When the operator turns the grip-setting knob of a collet closer, he should feel 24 clicks a turn, and the setting should stay put under vibration. Your part is the sprung plunger that makes the click.

Datum is the rear face of the index plate. A 4 mm bore runs 19 mm forward from it, parallel to the spindle and 32 mm off its axis. A spring of 3.5 mm outside diameter fills the bottom 9.5 mm and pushes with about 5.6 N. The notched flange turns 0.6 mm behind the face. Its notches are 3 mm wide, open outward and cut right through its 5 mm thickness.

The plunger must ride out of a notch when turned either way. Oil and grease around it; 1,500 a year.

The tip slides over notch edges at every click, so the plunger is O1 tool steel, turned, hardened and ground.

It is 3.95 mm in diameter for the 4 mm bore, and 11 mm long: 9.5 mm guided in the bore, 0.6 mm across the gap and 0.9 mm into the notch. The end is a 45° cone down to a 1.2 mm flat. At 0.9 mm deep the cone is 3 mm wide, so it rests on both edges of the notch and takes out the play.

At 45°, the spring's 5.6 N resists turning with about the same force. At a 32 mm radius that is 0.18 N·m before friction, a light click for the hand. The cone is the same on both sides, so it lets go either way.

The model, in build123d:

```python
"""Detent. z runs rearward from its spring end, which lies 9.5 mm forward of the index plate's rear face when the tip rests in a notch."""

from build123d import *

SLIP = 0.05
DETENT_D = 4
DETENT_L = 11
DETENT_TIP = 1.2


def nearest(shapes, *points):
    return [min(shapes, key=lambda shape: shape.distance_to(point)) for point in points]


def outline(*corners):
    """A face from its corners (u, v) or (u, v, radius)."""
    with BuildSketch() as sketch:
        with BuildLine():
            Polyline(*[corner[:2] for corner in corners], close=True)
        make_face()
        for u, v, radius in (corner for corner in corners if corner[2:]):
            fillet(nearest(sketch.vertices(), (u, v)), radius)
    return sketch.face()


def half_section(*corners):
    """The half section of a round piece from its corners (diameter, z) or (diameter, z, chamfer)."""
    with BuildSketch() as sketch:
        add(outline(*[(corner[0] / 2, corner[1]) for corner in corners]))
        for d, z, size in (corner for corner in corners if corner[2:]):
            chamfer(nearest(sketch.vertices(), (d / 2, z)), size)
    return Plane.XZ * sketch.face()


d = DETENT_D - SLIP
with BuildPart() as detent:
    revolve(half_section((0, 0), (d, 0, 0.3), (d, DETENT_L, (d - DETENT_TIP) / 2), (0, DETENT_L)))

result = detent.part
```
